- Bearing in the eye of a ram's rod, where it pushes the arm of a combat robot.
- Pin: hardened steel, 19.95 mm diameter.
- Eye: steel, 45 mm across, with a 24 mm reamed bore.
- The sleeves that hold the pin on either side are 46 mm apart.
- The joint turns only about 9° per stroke.
- Load along the rod: 35 kN when the arm is held down, 70 kN when a shot misses and the ram hits its stop.
- Greased by hand between events; dusty arena. It should be replaceable in a press.
- Requirement: one a year.

Seventy kilonewtons on a 20 mm pin decides the length. I use the full 45 mm of the eye, which leaves 0.5 mm to each sleeve. The pressure is 70,000/(20 x 45) = 78 MPa in the worst snatch and 39 MPa in a stalled lift. Phosphor bronze takes that at such a small, slow turning angle, where a rolling bearing would dent.

A plain bush without flanges can be pressed straight through when it is worn. The outside is 24.08 mm for the 24 mm bore. The inside is turned to 20.05 mm because pressing closes it by about 0.05 mm, and it then runs with 0.05 mm of play on the pin. It is turned from bar, with 0.5 mm chamfers at both ends to start it in the eye and to lead in the pin.

The model, in build123d:

```python
"""Rod bush."""

from build123d import *

EDGE = 0.5
PRESS, CLOSE_IN = 0.08, 0.05  # oversize of a bronze bush, and what its bore is turned larger because pressing closes it
PIN_D = 20
BUSH_D = 24
ROD_BUSH_L = 45


def half_section(points):
    """Half of a turned piece, from (radius, z). A third figure chamfers that corner, or rounds it if negative."""
    with BuildSketch(Plane.XZ) as s:
        with BuildLine():
            Polyline([p[:2] for p in points], close=True)
        make_face()
        for r, z, size in (p for p in points if len(p) == 3):
            corner = s.vertices().sort_by_distance((r, z, 0))[0]
            chamfer(corner, size) if size > 0 else fillet(corner, -size)
    return s.sketch


def ring_section(bore, outside, z0, z1, edge=EDGE):
    return half_section([(d / 2, z, edge) if edge else (d / 2, z) for d, z in ((bore, z0), (outside, z0), (outside, z1), (bore, z1))])


with BuildPart() as p:
    revolve(ring_section(PIN_D + CLOSE_IN, BUSH_D + PRESS, -ROD_BUSH_L / 2, ROD_BUSH_L / 2), Axis.Z)

result = p.part
```
